A robot's column turns on its base and must be stopped just past 165° either way. A Ø22 steel pin hangs from the column at 134 mm radius; measured from the base's flat top, its tip is 34 mm up and its root 72 mm up. Design the fixed part that it strikes, centred 136 mm from the axis, opposite the pin's middle position. In a crash the pin is meant to bend, pushing with up to 27 kN, and needs room to lean over. A 3 mm rubber pad, 16 mm square, goes on each struck face. The column's gear case, 113 mm in radius, must stay clear. The base's top may be machined here and is reachable from below. The yearly need is 300.

The width sets the angle. With a 38 mm post, a pad and the pin's radius, the pin stops 19 + 3 + 11 = 33 mm off centre, which at 134 mm radius is 14.3°: contact at 165.7°.

The struck flank ends 42 mm above the base's top, 8 mm above the pin's tip. From there the top is bevelled 14 mm at 45° on both sides, so the pin can bend over the edge instead of jamming against a full-height wall.

The post is 62 mm tall, and its lowest 6 mm are let into the base, where pocket walls take the push. Two M10 threads from below hold it against tipping. At the base's top, 27 kN × 42 mm on about 6,300 mm³, with the threads taken off, gives 180 MPa, which C45 bears without yielding.

At 30 mm deep it clears the gear case by 8 mm. It is milled all round from flat bar because it must fit its pocket, then blackened.

The model, in build123d:

```python
"""Stop post. z = 0 is its foot, which lies 6 mm below the base's top."""

from collections import namedtuple
from build123d import *

PITCH = {3: 0.5, 4: 0.7, 5: 0.8, 6: 1, 8: 1.25, 10: 1.5, 12: 1.75, 16: 2}
TAP_DRILL = {(3, 0.5): 2.5, (4, 0.7): 3.3, (5, 0.8): 4.2, (6, 1): 5, (8, 1.25): 6.8, (10, 1.5): 8.5, (10, 1): 9, (12, 1.75): 10.2}
Holes = namedtuple("Holes", "face spots d depth pitch through head sink reamed", defaults=(0, False, None, 0, False))


def under(z, x=0, y=0):
    return Plane((x, y, z), (1, 0, 0), (0, 0, -1))


def front(x, y=0, z=0):
    return Plane((x, y, z), (0, 1, 0), (1, 0, 0))


def tapped(face, spots, m, depth, through=False, pitch=None, head=None):
    return Holes(face, spots, m, depth, pitch or PITCH[m], through, head)


def drill_depth(holes):
    """A blind thread is drilled three pitches deeper, a blind reamed hole one millimetre."""
    return holes.depth + (0 if holes.through else 3 * holes.pitch + holes.reamed)


def section(outside, inside=None):
    """Half of a round piece's section, to revolve about z."""
    inside = inside or [(0, outside[0][1]), (0, outside[-1][1])]
    with BuildSketch(Plane.XZ) as half:
        Polygon(*outside, *inside[::-1], align=None)
    return half.sketch


def hole_cutter(holes):
    outline = [(holes.d / 2, -holes.depth), (holes.d / 2, 0)]
    if drill_depth(holes) > holes.depth:
        core = (TAP_DRILL[holes.d, holes.pitch] if holes.pitch else holes.d - 0.2) / 2
        outline[:0] = [(core, -drill_depth(holes)), (core, -holes.depth)]
    if holes.head:
        d, depth = holes.head
        outline[-1:] = [(holes.d / 2, -depth), (d / 2, -depth), (d / 2, 0)]
    if holes.sink:
        outline[-1:] = [(holes.d / 2, (holes.d - holes.sink) / 2), (holes.sink / 2, 0)]
    with BuildPart() as cutter:
        revolve(section(outline), Axis.Z)
    return cutter.part


def drill(*patterns):
    """Drills, counterbores and taps hole patterns in the piece that is being built."""
    for holes in patterns:
        cutter = hole_cutter(holes)
        with Locations(*[holes.face.location * Pos(*spot) for spot in holes.spots]):
            add(cutter, mode=Mode.SUBTRACT)


POST = (30, 38, 62)
POST_CORNER = 3
POST_EDGE = 48
POST_SCREWS = [(0, 9.5), (0, -9.5)]
POST_HOLES = tapped(under(0), POST_SCREWS, 10, 21)


def post_outline(play=0):
    return frame_outline((POST[0] + play, POST[1] + play), corner=POST_CORNER + play / 2)


def frame_outline(outer, opening=None, corner=4, inner_corner=6):
    with BuildSketch() as outline:
        RectangleRounded(*outer, corner)
        if opening:
            RectangleRounded(*opening, inner_corner, mode=Mode.SUBTRACT)
    return outline.sketch


with BuildPart() as post:
    extrude(post_outline(), POST[2])
    with BuildSketch(front(0, 0, POST[2])):
        with Locations((POST[1] / 2, 0), (-POST[1] / 2, 0)):
            RegularPolygon(POST[2] - POST_EDGE, 4)
    extrude(amount=POST[0], both=True, mode=Mode.SUBTRACT)
    drill(POST_HOLES)

result = post.part
```
